At mid-height, each pair of 12 V bars in our server rack is fed through bolted links. Above and below, fixed channels guard the bars, but they stop 30 mm short of the feed point on both sides so that a wrench can get in. Close this gap with something that comes off from the rear aisle.

From the feed point's height and the pair's middle: the channels are 37 mm wide, with their backs 1,054 mm from the rack's front and an M4 thread in each, 39 mm up and 39 mm down. The link bolts' heads reach 19.8 mm to either side. The links come from a shelf whose rear wall is at 994.5 mm and end at 1,049. The rack ends at 1,067. The two channels are set from floor and roof, so their spacing varies by a millimetre or so. The cover must be earthed through its paint. 1,500 a year.

The bolt heads are wider than the fixed channels, so this cover has to go over them. It is a channel too, 50 mm wide outside and 47.6 inside, which leaves 4 mm beside each bolt head. It is laser-cut from 1.2 mm DC01, folded and powder-coated.

At 96 mm high it closes the 60 mm gap and laps each fixed channel by 18 mm. Its back lies flat on theirs. Its sides reach forward to 1,005 mm, 10.5 mm short of the shelf, where the links come through.

Two M4 screws hold it. Their slots are 4.8 wide and 7.8 high, so the threads may be 1.9 mm off either way. Toothed washers bite through the powder for the earth bond.

The part in FreeCAD (millimetres):

```python
"""Access cover."""

import FreeCAD as App
import Part
from FreeCAD import Vector

SIDES = (-1, 1)
SHEET = 1.2
COVER_FRONT = 1005
COVER_BACK = 1054
BAR_FLOAT = 3  # the slots are this much higher than wide, as the channels' spacing varies
ACCESS_W, ACCESS_H, ACCESS_SCREW = 50, 96, 39


def edges_along(shape, axis):
    """The straight edges of a shape that run parallel to an axis."""
    return [
        e for e in shape.Edges
        if e.tangentAt(e.FirstParameter).cross(axis).Length < 1e-6
    ]


def block(w, back, r):
    """A block from the cover's front to its back, with the two upright back edges rounded."""
    box = Part.makeBox(
        w, back - COVER_FRONT, ACCESS_H, Vector(-w / 2, COVER_FRONT, -ACCESS_H / 2)
    )
    upright = edges_along(box, Vector(0, 0, 1))
    return box.makeFillet(r, [e for e in upright if e.CenterOfMass.y > back - 0.01])


# Folded sheet, bent at its own thickness inside
cover = block(ACCESS_W, COVER_BACK + SHEET, 2 * SHEET).cut(
    block(ACCESS_W - 2 * SHEET, COVER_BACK, SHEET)
)

windows = []
for s in SIDES:
    w, h = 4.8, 4.8 + BAR_FLOAT
    window = Part.makeBox(
        w, 8, h, Vector(-w / 2, COVER_BACK + SHEET / 2 - 4, s * ACCESS_SCREW - h / 2)
    )
    windows.append(window.makeFillet(2, edges_along(window, Vector(0, 1, 0))))

result = cover.cut(windows)
Part.show(result)
```
